The outer race of a robot's forearm bearing has to be clamped into its case from the front.

Datum: the case's front face, z forward.

- Race: 120 mm outside, standing out 7 mm from the case.
- Case: 143 mm across, eight clearance holes for M5 on a 131 mm circle. The screws go on through it into the housing.
- Clamping must press on the race, never bottom on the case.
- In front, a 136 mm hub turns with its back at z = 12. Behind that it is 92 mm across.
- The bearing passes on about 300 N m of tilt at worst.
- The joint's zero position must be readable from above, against a mark on the hub.
- Exposed to spatter and dust; the bearing has seals of its own.

It is a turned ring, 143 mm across to match the case. Its back stops 0.3 mm short of the case, so the screws' whole pull goes into the race. As bought, the race may be 0.1 mm narrower than its nominal width. That would use up a gap of 0.1 mm and let the cap bottom on the case; of 0.3 mm it leaves 0.2 mm. A lip 4 mm thick, bored to 111 mm, bears on the outer 4.5 mm of the race and leaves the hub free.

The hub runs 1 mm in front of the cap and covers most of the screw circle, so the M5 heads are sunk 5.5 mm into 9 mm counterbores. That leaves about 1 mm of metal between counterbore and race, and 1.5 mm outside it. With walls that thin, I choose C45 steel rather than aluminium. A drilled dot on the top of the rim, 3 mm across, gives the zero.

The part in build123d (millimetres):

```python
"""Roll cap. The case's front face is at z = 14 here, and +y is up."""

import math
from collections import namedtuple
from build123d import *

PX = (1, 0, 0)
PY = (0, 1, 0)
PZ = (0, 0, 1)
LEAD_IN = 0.5
PLAY = 0.04
MARK = (3, 1.5)
PITCH = {3: 0.5, 4: 0.7, 5: 0.8, 6: 1, 8: 1.25, 10: 1.5, 12: 1.75, 16: 2}
TAP_DRILL = {3: 2.5, 4: 3.3, 5: 4.2, 6: 5, 8: 6.8, 10: 8.5, 12: 10.2}
CLEAR = {3: 3.4, 4: 4.5, 5: 5.5, 6: 6.6, 8: 9, 10: 11, 12: 13.5, 16: 18}
Cut = namedtuple("Cut", "kind way spots size depth")


def facing(origin, way):
    """The plane at origin that looks along way."""
    way = Vector(way)
    across = Vector(PY if abs(way.X) > 0.9 else PX)
    return Plane(origin, across - way * across.dot(way), way)


def ring(centre, way, circle, count, start=0):
    turns = [math.radians(start + 360 * k / count) for k in range(count)]
    return [tuple(facing(centre, way).from_local_coords((circle / 2 * math.cos(t), circle / 2 * math.sin(t)))) for t in turns]


def level(points, z):
    return [(p[0], p[1], z) for p in points]


def cutter(kind, size, depth):
    """What one feature takes out, below z = 0 (stock: above it)."""
    if kind == "face":
        return prism(box(-size[0] / 2, size[0] / 2, -size[1] / 2, size[1] / 2), 0, depth)
    if kind == "pocket":
        return prism(box(-size[0] / 2, size[0] / 2, -size[1] / 2, size[1] / 2, size[2]), 0, -depth)
    if kind in ("spigot", "groove"):
        return Solid.revolve(Plane.XZ * Face(outline(box(size[0] / 2, size[1] / 2, -depth, 1))), 360, Axis.Z)
    r, floor = size / 2, depth if kind == "skim" else -depth
    wall = [(r + LEAD_IN, 0), (r, -LEAD_IN), (r, floor)] if kind == "seat" else [(r, 0), (r, floor)]
    if kind == "lead":
        wall[0] = (r + depth * math.tan(math.radians(30)), 0)
    if kind == "tap":
        wall += [(TAP_DRILL[size] / 2, floor), (TAP_DRILL[size] / 2, floor - 2 * PITCH[size])]
    return Solid.revolve(Plane.XZ * Face(Wire.make_polygon([(0, 0), *wall, (0, wall[-1][1])])), 360, Axis.Z)


def machine(cuts):
    """Takes the listed features out of the part that is being built."""
    for kinds in (("face", "skim", "pocket"), ("spigot", "seat", "bore"), ("groove", "ease", "lead", "spot", "drill", "ream", "tap", "nut"), ("undercut",)):
        if tools := [facing(s, c.way).location * cutter(c.kind, c.size, c.depth) for c in cuts if c.kind in kinds for s in c.spots]:
            add(tools, mode=Mode.SUBTRACT)


def zero_mark(spot, way):
    """A drilled dot. At the joint's zero it stands in line with the hub's mark, which tells the motor's turn; the encoder gives the rest."""
    return Cut("drill", way, [spot], *MARK)


def outline(corners, inset=0.0, z=0.0):
    """A closed wire through corners (x, y, radius), listed anticlockwise, moved in by inset."""
    points, runs = [Vector(c[0], c[1], z) for c in corners], []
    for k, (point, corner) in enumerate(zip(points, corners)):
        a, b = (point - points[k - 1]).normalized(), (points[(k + 1) % len(points)] - point).normalized()
        turn = math.atan2(a.cross(b).Z, a.dot(b))
        inward = Vector(PZ).cross(a + b).normalized()
        point += inward * (inset / math.cos(turn / 2))
        if len(corner) < 3 or not corner[2]:
            runs.append([point])
            continue
        radius = max(corner[2] - math.copysign(1, turn) * inset, 0.5)
        reach = radius * abs(math.tan(turn / 2))
        runs.append([point - a * reach, point + inward * math.copysign(radius / math.cos(turn / 2) - radius, turn), point + b * reach])
    edges = []
    for before, run in zip(runs[-1:] + runs, runs):
        edges += [Edge.make_line(before[-1], run[0])] + ([Edge.make_three_point_arc(*run)] if len(run) > 1 else [])
    return Wire(edges)


def box(x0, x1, y0, y1, radius=0):
    return [(x0, y0, radius), (x1, y0, radius), (x1, y1, radius), (x0, y1, radius)]


def prism(corners, z0, z1):
    return Solid.extrude(Face(outline(corners, z=z0)), (0, 0, z1 - z0))


Round = namedtuple("Round", "start outside inside edge", defaults=((), LEAD_IN))


def stepped(shape, inside=False):
    """Points (radius, z) along the outside or the inside, with a chamfer on each corner that stands out."""
    steps, sign = (shape.inside or [(0, shape.outside[-1][1])], -1) if inside else (shape.outside, 1)
    points, z0 = [], shape.start
    for k, (d, z1) in enumerate(steps):
        rises = (sign * (d - steps[j][0]) / 2 if 0 <= j < len(steps) else math.inf for j in (k - 1, k + 1))
        first, last = (rise if shape.edge and rise < 0.55 else min(shape.edge, rise / 2) for rise in rises)
        points += [(d / 2 - sign * first, z0), (d / 2, z0 + first)] if d and first > 0 else [(d / 2, z0)]
        points += [(d / 2, z1 - last), (d / 2 - sign * last, z1)] if d and last > 0 else [(d / 2, z1)]
        z0 = z1
    return [p for p, before in zip(points, [(-1, 0)] + points) if math.dist(p, before) > 1e-6]


def half_section(shape):
    return Plane.XZ * Face(Wire.make_polygon(stepped(shape) + stepped(shape, True)[::-1]))


ROLL_CASE_CIRCLE = 131
ROLL_RIM = 110
ROLL_BEARING = (80, 120, 16)
ROLL_BEARING_Z = 5
CLAMP_GAP = 0.3  # from cap to case; a race may be 0.1 under its nominal width
ROLL_BEARING_END, COLLAR_D, COLLAR_END, ROLL_CAP_END, ROLL_CAP_GRIP = ROLL_BEARING_Z + ROLL_BEARING[2], 143, 14, 25, 19.5
ROLL_CAP = Round(COLLAR_END + CLAMP_GAP, [(COLLAR_D, ROLL_CAP_END)], [(ROLL_BEARING[1] + PLAY, ROLL_BEARING_END), (ROLL_RIM + 1, ROLL_CAP_END)])
ROLL_CAP_SCREWS = ring((0, 0, ROLL_CAP_GRIP), PZ, ROLL_CASE_CIRCLE, 8, 22.5)
ROLL_CAP_CUTS = [Cut("spot", PZ, level(ROLL_CAP_SCREWS, ROLL_CAP_END), 9, ROLL_CAP_END - ROLL_CAP_GRIP), Cut("drill", PZ, ROLL_CAP_SCREWS, CLEAR[5], ROLL_CAP_GRIP - COLLAR_END)]
CAP_MARK = zero_mark((0, COLLAR_D / 2, ROLL_BEARING_END), PY)
shape = ROLL_CAP
cuts = [*ROLL_CAP_CUTS, CAP_MARK]

with BuildPart() as piece:
    revolve(half_section(shape), Axis.Z)
    machine(cuts)

result = piece.part
```
